- Pivot sleeve for one folding propeller blade. The blade must still swing by hand after its bolt is fully tightened.
- The bolt's shoulder is 10 mm and its thread M8. The bolt clamps two hub plates toward each other, with the bush between them.
- Between the plates lie the blade's root, 13.4 mm thick with a 13 mm bore, and a 1 mm thrust washer on each face.
- A wave washer in a recess 2 mm deep round the root's bore supplies the friction that holds the fold, and nothing else should add any.
- The blade pulls outward with 3.5 kN at full speed.
- Rain and dust; no greasing in service.
- 480 a year.

If the bolt squeezed the root itself, a tight nut would lock the blade. So the bush is made longer than what it passes through: 13.4 + 2 + 0.1 = 15.5 mm. The plates close on the bush, and the root and washers keep 0.1 mm of freedom. The wave washer alone then sets the friction, as long as the bush itself does not yield. The usual 25 N m on an M8 nut draws with about 25 / (0.2 x 0.008) = 15,600 N, and on the bush's section of 51.4 mm2 that is 304 MPa. It shortens a bush that stays elastic by only 0.02 mm.

The outside is 12.94 mm, which gives 0.06 mm of play in the root: enough to turn freely, too little for the blade to rattle. The bore is 10.1 mm, to slip over the shoulder. At full speed the root, whose bore is 11.4 mm long below the recess, presses on the bush with 3,500 / (12.94 x 11.4) = 24 MPa.

Nobody will grease it, so it has to resist rust by itself. Stainless 303 does, and it cuts cleanly on the lathe. But soft 303 yields from about 190 MPa: the nut would crush such a bush, use up the 0.1 mm and could lock the blade. So the bar is ordered cold-drawn, with a yield strength of at least 500 MPa, which is 1.6 times the 304 MPa, and the nut is tightened with a torque wrench to 25 N m and no further. The bush is drilled, turned and parted off, then faced to length, since that 0.1 mm depends on it.

The model, in CadQuery:

```python
"""Blade bush."""

import cadquery as cq

PIVOT_D = 10
ROOT_T = 13.4
BLADE_WASHER = 1
ROOT_PLAY = 0.1
BLADE_BUSH_D, BLADE_BUSH_L = 13, ROOT_T + 2 * BLADE_WASHER + ROOT_PLAY  # the bolt clamps cap, bush and plate solid, and the root turns on the bush


def sleeve(bore, outside, length):
    return cq.Workplane("XY").circle(outside / 2).circle(bore / 2).extrude(length)


BLADE_BUSH = (PIVOT_D + 0.1, BLADE_BUSH_D - 0.06)  # stainless 303, cold-drawn, yield at least 500 MPa; the bolt's nut is tightened to 25 N m

result = sleeve(*BLADE_BUSH, BLADE_BUSH_L)
```
